This is one side cover of a robot's hand, 20 a year. From the middle of the wrist hinge, y runs along the hinge and z along the hand; the tool axis lies at x = 55. The cover takes the side y > 0 and meets its mate at y = 0. A frame plate's outer face at y = 72 has three M3 threads on a 96 mm circle about the hinge, at 45, 165 and 285° from x toward z. Electronics and the last joint's motor reach 66 mm from the tool axis, the motor's plate and pinion 67.5 mm between z = 142 and 165. The forearm swings in from −25° to 120°: its fork reaches y = 48 and its round sleeve y = 63. Fabric bands close that opening and need edges to hook on. A snap-on cap, 112 mm across, covers the hinge's end; a ring with barbs on a 137 mm collar closes the hand at z = 196. The hand enters car bodies, so it should stay slim.

One piece has to be drum, sleeve, band track and snap fit at once, and at 20 a year no mould pays. Sintered PA12 makes all of it in one go; the wall is 3 mm.

A drum of 73 mm radius round the hinge runs with a 12 mm blend into a sleeve that narrows from 80 to 72.5 mm radius round the tool axis. That clears electronics, motor, plate and pinion by over 3 mm and adds little outside. The flat side stands at y = 76.

The opening reaches y = 50 for the fork and 65 where the round sleeve dips in, so the round sleeve passes with 2 mm. Webs at its ends take the bands' hooks, and tracks guide their edges. The tracks stand in to y = 49, so the fork passes them with 1 mm.

Three screws go through short pads onto the frame plate and vanish under the cap. The cap snaps on a collar with six barbs, each on a 40 mm beam that a slot sets free to give. A thin inner lip at z = 196 holds the end ring's barbs.

The part in FreeCAD (millimetres):

```python
"""Hand shell near."""

import FreeCAD as App
import Part
from FreeCAD import Vector
from math import acos, atan2, cos, degrees, hypot, radians, sin

OFFSET = 55
WALL = 3
WRIST_R, WRIST_Y, WRIST_SLOT, WRIST_BLEND, SLEEVE_R, SLEEVE_END = 73, 76, 50, 12, (80, 72.5), 196
CAPS = dict(wrist_far=(56, 55.5, 7))  # radius at foot and top, height
BARB, BARB_LENGTH, BARB_BEAM, SLEEVE_SNAP = 0.7, 10, 40, 71.5
WRIST_OPEN = (84, 338)
CLOTH = 1.5
WRIST_PLEATS = (62, 69.5, 63)
GUIDE = 2.5
CLEAR = {3: 3.4}

SWIVEL_HALF = 64
HAND_PLATE = 8
HAND_PCD = 96
SHELL_SCREWS = (45, 165, 285)

ORIGIN, Y, Z = Vector(0, 0, 0), Vector(0, 1, 0), Vector(0, 0, 1)


def polar(r, angle, at=ORIGIN):
    """A point in the xz plane, at an angle from x toward z."""
    return at + Vector(r * cos(radians(angle)), 0, r * sin(radians(angle)))


def outline(circles):
    """The taut line round circles (x, z, radius), taken anticlockwise."""
    ways = [degrees(atan2(b[1] - a[1], b[0] - a[0]) - acos((a[2] - b[2]) / hypot(b[0] - a[0], b[1] - a[1]))) for a, b in zip(circles, circles[1:] + circles[:1])]
    edges = []
    for k, (x, z, r) in enumerate(circles):
        start, sweep, after = ways[k - 1], (ways[k] - ways[k - 1]) % 360, circles[(k + 1) % len(circles)]
        here, there = Vector(x, 0, z), Vector(after[0], 0, after[1])
        edges.append(Part.Arc(*[polar(r, start + sweep * part, here) for part in (0, 0.5, 1)]).toShape())
        edges.append(Part.LineSegment(polar(r, ways[k], here), polar(after[2], ways[k], there)).toShape())
    return Part.Wire(edges)


def polygon(points):
    return Part.makePolygon(points + points[:1])


def slab(wire, half):
    """A wire in the xz plane, filled and extruded by half to each side."""
    face = Part.Face(wire)
    face.translate(Vector(0, -half, 0))
    return face.extrude(Vector(0, 2 * half, 0))


def snap_collar(foot):
    """The collar that a cap of this radius snaps on: six barbs, each on a beam that a slot sets free."""
    d = 2 * foot - 4.6 - 2 * BARB
    arc, crest = degrees(2 * BARB_LENGTH / d), d + 2 * BARB + 0.4
    collar = Part.makeCylinder(d / 2, 4.7, Vector(0, 0, -0.5))
    collar = collar.cut(Part.makeCylinder(d / 2 - 1.7, 6.7, Vector(0, 0, -1.5)))
    profile = [(d - 1, 2.2), (d, 2.2), (crest, 2.6), (crest, 2.8), (d, 4.2), (d - 1, 4.2)]
    barb = Part.Face(polygon([Vector(w / 2, 0, z) for w, z in profile])).revolve(ORIGIN, Z, arc)
    slot = Part.makeBox(12, BARB_BEAM, 1.2, Vector(d / 2 - 11, -BARB_BEAM / 2, 0))
    angles = range(30, 360, 60)
    collar = collar.multiFuse([barb.rotated(ORIGIN, Z, angle - arc / 2) for angle in angles]).removeSplitter()
    return collar.cut([slot.rotated(ORIGIN, Z, angle) for angle in angles])


def ledge(form, radii, angle, side, half):
    """A web inside a shell, at an angle from the link's z toward its x; a band's end hooks on it."""
    ends = [polar(r, 90 - angle) for r in radii]
    way = -angle if side > 0 else 180 - angle
    return slab(polygon(ends + [polar(WALL, way, p) for p in ends[::-1]]), half).common(form)


def guide(pleats, reach, angles, gap, half):
    """A track about a hinge, gap from its middle, that carries the edge of its bands."""
    top = pleats[0] - CLOTH - 0.5
    edge = [(gap, top - GUIDE), (half + GUIDE, top - GUIDE), (half + GUIDE, reach), (half, reach), (half, top), (gap, top)]
    face = Part.Face(polygon([Vector(0, y, r) for y, r in edge]))
    face.rotate(ORIGIN, Y, angles[0])
    return face.revolve(ORIGIN, Y, angles[1] - angles[0])


def sector(r, angles, half):
    """A slice about a hinge, between two angles from the link's z toward its x."""
    a, b = (90 - angle for angle in angles)
    arc = Part.Arc(polar(r, a), polar(r, (a + b) / 2), polar(r, b)).toShape()
    return slab(Part.Wire([arc] + Part.makePolygon([polar(r, b), ORIGIN, polar(r, a)]).Edges), half)


def hand_form(wall):
    """Wrist drum and hand sleeve, blended into each other; with a wall, the room inside."""
    root, tip = (OFFSET + r - wall for r in SLEEVE_R)
    low, high = -30 - wall, SLEEVE_END + wall
    arc = Part.Arc(Vector(root, 0, 86), Vector(tip + 2.8, 0, 138), Vector(tip, 0, high)).toShape()
    rest = Part.makePolygon([Vector(tip, 0, high), Vector(OFFSET, 0, high), Vector(OFFSET, 0, low), Vector(root, 0, low), Vector(root, 0, 86)])
    sleeve = Part.Face(Part.Wire([arc] + rest.Edges)).revolve(Vector(OFFSET, 0, 0), Z, 360)
    drum = slab(outline([(0, 0, WRIST_R - wall), (OFFSET + 18, -22, 12 - wall), (OFFSET + 10, 58, 12 - wall)]), WRIST_Y + 40)
    form = sleeve.fuse(drum).removeSplitter()
    if not wall:
        # the seam where the top of the drum meets the sleeve
        seam = [e for e in form.Edges if 50 < e.CenterOfMass.z < 80
                and all(abs(hypot(v.X - OFFSET, v.Y) - SLEEVE_R[0]) < 0.01 for v in e.Vertexes)]
        form = form.makeFillet(WRIST_BLEND, seam)
    side = WRIST_Y - wall
    return form.common(Part.makeBox(400, 2 * side, 500, Vector(-200, -side, -250)))


def hand_shell():
    screws, plate = [polar(HAND_PCD / 2, a) for a in SHELL_SCREWS], SWIVEL_HALF + HAND_PLATE
    shell = hand_form(0).cut(hand_form(WALL))

    # the heel is cut back for the forearm
    curve = Part.BSplineCurve()
    curve.interpolate([Vector(60, 0, -44), Vector(84, 0, -15), Vector(117, 0, 3), Vector(140, 0, 12)])
    rest = Part.makePolygon([Vector(140, 0, 12), Vector(140, 0, -80), Vector(60, 0, -80), Vector(60, 0, -44)])
    shell = shell.cut(slab(Part.Wire([curve.toShape()] + rest.Edges), WRIST_Y + 1))
    shell = shell.cut(sector(100, WRIST_OPEN, WRIST_SLOT))
    shell = shell.cut(sector(95, (100, 170), WRIST_Y - 11))

    middle = hand_form(WALL / 2)
    for angle, side, radii in zip(WRIST_OPEN, (-1, 1), ((104, 140), (59, WRIST_R))):
        shell = shell.fuse(ledge(middle, radii, angle, side, WRIST_SLOT)).removeSplitter()
    shell = shell.fuse(guide(WRIST_PLEATS, WRIST_R - WALL / 2, (171, WRIST_OPEN[1] + 2), WRIST_SLOT - 1, WRIST_SLOT + 4.5)).removeSplitter()

    # a lip for the sleeve end's barbs
    inner, outer, lead = SLEEVE_SNAP - BARB - 2.1, SLEEVE_R[1] - WALL / 2, 1.9 / 4
    profile = [(inner + lead, -1.9), (outer, -1.9), (outer, 0), (inner + lead, 0), (inner, -lead), (inner, lead - 1.9)]
    lip = Part.Face(polygon([Vector(OFFSET + r, 0, SLEEVE_END + z) for r, z in profile]))
    shell = shell.fuse(lip.revolve(Vector(OFFSET, 0, 0), Z, 360)).removeSplitter()

    # pads onto the side plate
    pads = [Part.makeCylinder(4.2, WRIST_Y - plate - 1, p + Vector(0, plate, 0), Y) for p in screws]
    collar = snap_collar(CAPS["wrist_far"][0])
    collar.Placement = App.Placement(Vector(0, WRIST_Y, 0), App.Rotation(Vector(1, 0, 0), -90))
    shell = shell.multiFuse(pads + [collar]).removeSplitter()

    holes = [Part.makeCylinder(CLEAR[3] / 2, WRIST_Y - plate, p + Vector(0, plate, 0), Y) for p in screws]
    holes.append(Part.makeCylinder(60 / 2, WALL + 2, Vector(0, WRIST_Y - WALL - 1, 0), Y))
    return shell.cut(holes)


whole = hand_shell()
x = (-999, 999)
y = (0.1, 200)
z = (-999, 999)

result = whole.common(Part.makeBox(x[1] - x[0], y[1] - y[0], z[1] - z[0], Vector(x[0], y[0], z[0]))).removeSplitter()
Part.show(result)
```
